Each of a rover's four wheels is turned by a drum that links the gearbox's shaft to the hub; the wheel's weight goes through the hub's own bearings, so the drum carries torque alone, 11 N m steadily and 25 N m at peak. Measured outward from the outer face of the wheel disc, a 78 mm hub pilot stands out 3 mm, five M5 screws on a 108 mm circle reach into the hub behind, and a 12 mm shaft ends at 22 mm with a round-ended 4 mm key from 5 to 21 mm. Cable ties cross the disc outside a 150 mm circle, an 80 mm cap, 2 mm thick, closes the outer end against dust, and one rover is built a year.

The key picks the alloy. At 25 N m it pushes with 25 / 0.006 = 4.2 kN on 12 mm of straight flank, 1.5 mm high: 231 MPa. That is close to the yield of 6061, so the drum is 7075.

It is turned from both ends, with the recess for the hub's pilot true to the 12 mm bore, because a drum off centre would load the gearbox's shaft at every turn. The recess is 4 mm deep, so the flange seats on the disc before the pilot bottoms. The flange is 130 mm across and 6 mm thick, inside the ties.

Solid metal would be wasted on torque. I mill the drum hollow round a 26 mm boss, leaving a 4.5 mm side wall and a 4 mm end wall, and cut five curved slots between the screw holes. A 5 mm fillet joins drum and flange, and a 1 mm seat centres the cap for gluing.

The model, in build123d:

```python
"""Hub drum."""

import math
from build123d import *

EDGE = 0.5  # lead-in chamfer of turned corners
CLEAR = {3: 3.4, 4: 4.5, 5: 5.5, 6: 6.6, 8: 9}
KEYWAY = {3: (1.8, 1.4), 4: (2.5, 1.8), 5: (3, 2.3), 6: (3.5, 2.8)}  # DIN 6885, by key width: depth in shaft and in hub
SPOKES = 5
HUB_PCD = 108
HUB_FLANGE_D = 130
HUB_SLOT_W = 4
HUB_SLOT_ARC = 38
DRUM_D, DRUM_L, DRUM_FLANGE_T, DRUM_FILLET = 86, 33, 6, 5
DRUM_BOSS, DRUM_HOLLOW, DRUM_RECESS, DRUM_END = 26, 77, 4, 5
CAP_D = 80
CAP_SEAT = 1
HUB_PILOT = 78
REDUCER_SHAFT = 12
WHEEL_KEY = (4, 16)
HANGING = (Align.CENTER, Align.CENTER, Align.MAX)


def half_section(outside, bore=(), z=0, edge=EDGE):
    """Half section of a round piece from z upward. outside and bore are steps (diameter, length); corners that a tool reaches from an end are chamfered."""

    def corners(steps, sign):
        points, at = [], z
        for k, (d, length) in enumerate(steps):
            for beyond, height, way in ((steps[:k][::-1], at, 1), (steps[k + 1:], at + length, -1)):
                c = min(edge, length / 3, abs(d - beyond[0][0]) / 4 if beyond else edge)
                free = d and all(sign * (d - other) > 0 for other, _ in beyond)
                points += [(d / 2 - sign * c, height), (d / 2, height + way * c)][::way] if free and c else [(d / 2, height)]
            at += length
        return points

    total = sum(length for _, length in outside)
    return Face(Wire.make_polygon([(r, 0, h) for r, h in corners(outside, 1) + corners(bore or [(0, total)], -1)[::-1]]))


def circle_of(pcd, count, start=45):
    return [(pcd / 2 * math.cos(a := math.radians(start + k * 360 / count)), pcd / 2 * math.sin(a)) for k in range(count)]


def at(points, z=0):
    return [Pos(x, y, z) for x, y in points]


def drill(places, d, depth=None):
    """Holes along -z of each place, right through if no depth is given."""
    with Locations(*places):
        if depth:
            Cylinder(d / 2, depth, align=HANGING, mode=Mode.SUBTRACT)
        else:
            Hole(d / 2)


def hub_keyway(d, width, length=400):
    """Keyway right through a bore, on the +x side."""
    Box(d / 2 + KEYWAY[width][1], width, length, align=(Align.MIN, Align.CENTER, Align.CENTER), mode=Mode.SUBTRACT)


def on_circle(r, angle):
    return (r * math.cos(math.radians(angle)), r * math.sin(math.radians(angle)))


def hub_slots():
    with BuildSketch() as slots:
        with PolarLocations(0, SPOKES, 180 / SPOKES):
            SlotArc(Edge.make_three_point_arc(*[on_circle(HUB_PCD / 2, k * HUB_SLOT_ARC / 2) for k in (-1, 0, 1)]), HUB_SLOT_W)
    return slots.sketch


def hub_drum_blank():
    with BuildPart() as drum:
        revolve(half_section([(HUB_FLANGE_D, DRUM_FLANGE_T), (DRUM_D, DRUM_L - DRUM_FLANGE_T)],
                             [(HUB_PILOT, DRUM_RECESS), (REDUCER_SHAFT, DRUM_L - DRUM_RECESS - CAP_SEAT), (CAP_D + 0.4, CAP_SEAT)]), Axis.Z)
        fillet([e for e in drum.edges().filter_by(GeomType.CIRCLE) if abs(e.radius - DRUM_D / 2) < 0.01 and abs(e.arc_center.Z - DRUM_FLANGE_T) < 0.01], DRUM_FILLET)
    return drum.part


with BuildPart() as drum:
    add(hub_drum_blank())
    with BuildSketch(Plane.XY.offset(DRUM_RECESS)):
        Circle(DRUM_HOLLOW / 2)
        Circle(DRUM_BOSS / 2, mode=Mode.SUBTRACT)
    extrude(amount=DRUM_L - DRUM_RECESS - DRUM_END, mode=Mode.SUBTRACT)
    hub_keyway(REDUCER_SHAFT, WHEEL_KEY[0])
    drill(at(circle_of(HUB_PCD, SPOKES, 0)), CLEAR[5])
    extrude(hub_slots(), amount=DRUM_FLANGE_T, dir=(0, 0, 1), mode=Mode.SUBTRACT)

result = drum.part
```
